A crossbar ties the two sides of a cart's upright together just under its touch screen. This piece closes each end of the bar and bolts it to a handle. Datum: d rearward from the display glass, s up along the upright; mm.
- The bar is a 3 mm steel angle. Its upright leg lies at d 7 to 10, s 610 to 668, its level leg at s 665 to 668 back to d 38.
- The handle's flat tongue bears on the outer face. Two M6 screws pass through at (32, 620) and (28, 636).
- A 5 mm pin stands 3 proud of the tongue at (34, 651).
- A 3.5 mm screw for a plastic cap passes at (33, 682).
- Load: 100 N sideways on the handle's tip, at d 333.
- The bar should hang by itself until it is bolted.
- Two a cart, 4,000 a year, alike for both sides.

100 N at the tip, 303 mm behind the screws, tries to fold this plate with 30 N m. At its weakest line, through the holes at d 33, the plate is about 80 mm high, or 64 less the holes. At 5 mm thick that gives 30,000 / (64 x 5² / 6) = 113 MPa, against 235 for S235. At the bar's own 3 mm it would be 312 MPa and would yield.

Mild steel welds readily to the steel angle, and zinc plating follows the welding. The plate is flat and laser-cut, so one shape serves both ends.

Its outline covers the angle's section and rises behind to s 691.5, to reach the cap's screw. The pin hole is 5.6 mm: loose enough to slip over the pin and hold the bar up while the screws go in, so the M6 screws and not the pin settle the fit.

CAD program (FreeCAD, mm):

```python
"""Crossbar end."""

import FreeCAD as App
import Part
from FreeCAD import Vector

CLEAR = {3: 3.4, 4: 4.5, 5: 5.5, 6: 6.6, 8: 9, 2.9: 3.3, 3.5: 4}  # clearance holes
RAIL_CAP_SCREW = (33, 682)
HANDLE_BOLTS = [(32, 620), (28, 636)]
HANDLE_PINS = [(32, 594), (34, 651)]
PIN_D = 5
BAR_D = 7
BAR_S = (610, 668)
BAR_REAR = 38
BAR_END_T = 5


def upright_edges(shape, y_min, y_max):
    """The edges along z that stand between y_min and y_max."""
    return [e for e in shape.Edges
            if abs(e.CenterOfMass.z - BAR_END_T / 2) < 1e-6 and y_min < e.CenterOfMass.y < y_max]


corners = [
    Vector(BAR_D, BAR_S[0], 0),
    Vector(BAR_REAR + 3, BAR_S[0], 0),
    Vector(BAR_REAR + 3, RAIL_CAP_SCREW[1] + 12, 0),
    Vector(BAR_D, BAR_S[1] + 9, 0),
]
plate = Part.Face(Part.makePolygon(corners + corners[:1])).extrude(Vector(0, 0, BAR_END_T))
plate = plate.makeFillet(2, upright_edges(plate, BAR_S[0] - 1, BAR_S[0] + 1))
plate = plate.makeFillet(4, upright_edges(plate, BAR_S[1], RAIL_CAP_SCREW[1] + 13))

for places, d in ((HANDLE_BOLTS, CLEAR[6]), ([HANDLE_PINS[1]], PIN_D + 0.6), ([RAIL_CAP_SCREW], CLEAR[3.5])):  # it hangs on the upper pin until it is bolted
    for x, y in places:
        plate = plate.cut(Part.makeCylinder(d / 2, BAR_END_T + 2, Vector(x, y, -1)))

result = plate
Part.show(result)
```
